At the mouth of a bus washer, tyres that arrive off line must be steered between two floor-mounted guide pipes. Each guide is 114.3 mm in diameter, has a square-cut end, and lies with its axis 73 mm above the slab. Design the angled entry piece that is welded to that end, for the left and the right guide alike.

It should widen the lane by at least 110 mm on its side. A tyre may lean on it with 5 kN. The guide's last foot is 100 mm behind the joint, and another foot can stand 400 mm ahead of it. A flat disc closes the free end. The slab is always wet. 120 pieces a year.

A shallow angle turns the tyre gently, and a long piece takes up slab. At 15° and 500 mm the lane widens by 500 × sin 15° = 129 mm.

The same 114.3 by 3.6 mm S235 pipe as the guide's outline gives the tyre one continuous surface. Between feet about 500 mm apart, 5 kN bends it with 0.63 kN m, or 19 MPa.

The whole 15° mitre is sawn on this piece, because the guide's end is square. The cut is 4 mm longer than the guide's diameter, a small step that the weld covers. A 12 mm vent goes through both walls, 30 mm from the free end. Turned over, the piece still has a vent underneath, so one pattern fits both sides.

The part in build123d (millimetres):

```python
"""Guide flare."""

from build123d import *

VENT = 12
VENT_IN = 60
SPACER_D = 125
GUIDE_D = 114.3
GUIDE_WALL = 3.6
FLARE_L, FLARE = 500, 15  # leads the tyres in


def polar(radius, heading):
    return Vector(radius, 0).rotate(Axis.Z, heading)


def cross_holes(diameter, stations, plane=Plane.XY):
    """Holes through both walls of a tube that lies along X, square to the plane."""
    with Locations(*[plane * Pos(x, 0) for x in stations]):
        Cylinder(diameter / 2, 2 * SPACER_D, mode=Mode.SUBTRACT)


def pipe_section(diameter, wall, plane=Plane.YZ):
    with BuildSketch(plane) as section:
        Circle(diameter / 2)
        Circle(diameter / 2 - wall, mode=Mode.SUBTRACT)
    return section.sketch


with BuildPart() as part:
    extrude(pipe_section(GUIDE_D, GUIDE_WALL, Plane.YZ.offset(-GUIDE_D)), FLARE_L + GUIDE_D)
    split(bisect_by=Plane((0, 0, 0), z_dir=polar(1, -FLARE)), keep=Keep.TOP)
    cross_holes(VENT, [FLARE_L - VENT_IN / 2])

result = part.part
```
